- Six keys are needed for the control panel of a handheld plastic welder. They pass a finger's push to switches on a circuit board, can be found by touch, and keep dust from falling through the panel.
- Heights count from the board's top face: switch tops 2.5 mm, panel underside 5.3, panel outer face 7.4.
- Places count from the panel's centre, x along it and y across. Switches sit at x -2, 14.5 and 31 with y 17.5, and at x -26 with y -17.5, 0 and 17.5. Over each, the panel has an opening of 11.4 x 13.4 mm with 2.2 mm corners.
- Room: the panel's recess ends at y ±27. The display fills x -8.5 to 37.5, y -25.5 to 8.5. A Ø5.4 screw post stands at x 42, y 21.
- No switch may be held down when nobody touches it.
- Yearly need: 1,000.

One silicone moulding makes all six keys and closes all six openings. It is an L-shaped sheet, 1 mm thick, that lies under the panel and passes round the display with 0.2 mm to spare.

Each key is 11 x 13 mm, which leaves 0.2 mm all round in its opening, and stands 1 mm proud so that a finger finds it. It hangs in a web 0.3 mm thick and 1.5 mm wide. Bending stiffness goes with the cube of thickness, so a web as thick as the sheet would be (1 / 0.3)³ = 37 times stiffer.

Under each key a Ø4 plunger ends 0.4 mm above its switch, so the switch is free at rest.

Fifteen feet stand on the board and hold the sheet up against the panel. Without them the sheet would sink with the key and could press a neighbour. They taper from Ø2.6 to Ø2.3 to leave the mould.

The part in build123d (millimetres):

```python
"""Key mat. Each key hangs in a thin web, with its plunger clear of the switch; feet stand on the display board.
z = 0 lies 9.4 above the board's top face, and 2 above the panel's outer face."""

from build123d import *

PANEL_SINK = 2
PANEL_FLANGE_SINK = 4.1
KEYS = [(u, 17.5) for u in (-2, 14.5, 31)] + [(-26, v) for v in (-17.5, 0, 17.5)]
KEY_SIZE, KEY_PROUD = (11, 13), 1
SWITCH_HEIGHT, KEY_PLAY, KEY_SHEET, KEY_WEB, KEY_WEB_WIDTH = 2.5, 0.4, 1, 0.3, 1.5
KEY_MAT = [(-35, -26.8), (-17, -26.8), (-17, 8.7), (41, 8.7), (41, 16), (39, 18), (39, 26.8), (-35, 26.8)]
KEY_FEET = [*((u, v) for u in (-33.5, -18.5) for v in (-24.5, -8.75, 8.75, 24.5)), *((u, v) for u in (-10.25, 6.25, 22.75) for v in (10.5, 24.5)), (39.4, 11)]
DISPLAY_BOARD_SINK = 11
BOARD_THICKNESS = 1.6
UP = (0, 0, 1)
DOWN = (0, 0, -1)


def outline(points, plane=Plane.XY, radius=0):
    with BuildSketch(plane) as sketch:
        turn = sum(a[0] * b[1] - a[1] * b[0] for a, b in zip(points, [*points[1:], points[0]]))
        Polygon(*(points if turn > 0 else points[::-1]), align=None)
        if radius:
            fillet(sketch.vertices(), radius)
    return sketch.sketch


def upward(points, z0, z1, mode=Mode.ADD, radius=0):
    """Extrudes an outline from z0 to z1."""
    return extrude(outline(points, Plane.XY.offset(z0), radius), z1 - z0, dir=UP, mode=mode)


def boss(d, at, way, length, end_d=None, mode=Mode.ADD):
    plane = Plane(at, z_dir=way)
    add(Solid.make_cone(d / 2, end_d / 2, length, plane) if end_d else Solid.make_cylinder(d / 2, length, plane), mode=mode)


def pad(size, radius, z0, z1, places=((0, 0),), mode=Mode.ADD, on=Plane.XY, draft=0):
    """Rounded rectangles at places (x, y), extruded from z0 to z1."""
    with BuildSketch(on.offset(z0)) as sketch:
        with Locations(*places):
            RectangleRounded(*size, radius)
    return extrude(sketch.sketch, z1 - z0, taper=draft, mode=mode)


top, board = -PANEL_FLANGE_SINK, BOARD_THICKNESS - DISPLAY_BOARD_SINK
with BuildPart() as part:
    upward(KEY_MAT, top - KEY_SHEET, top, radius=1)
    pad([size + 2 * KEY_WEB_WIDTH for size in KEY_SIZE], 2 + KEY_WEB_WIDTH, top - KEY_SHEET, top - KEY_WEB, KEYS, Mode.SUBTRACT)
    pad(KEY_SIZE, 2, top - KEY_SHEET, KEY_PROUD - PANEL_SINK, KEYS)
    for u, v in KEYS:
        boss(4, (u, v, top), DOWN, top - board - SWITCH_HEIGHT - KEY_PLAY)
    for u, v in KEY_FEET:
        boss(2.6, (u, v, top), DOWN, top - board, 2.3)

result = part.part
```
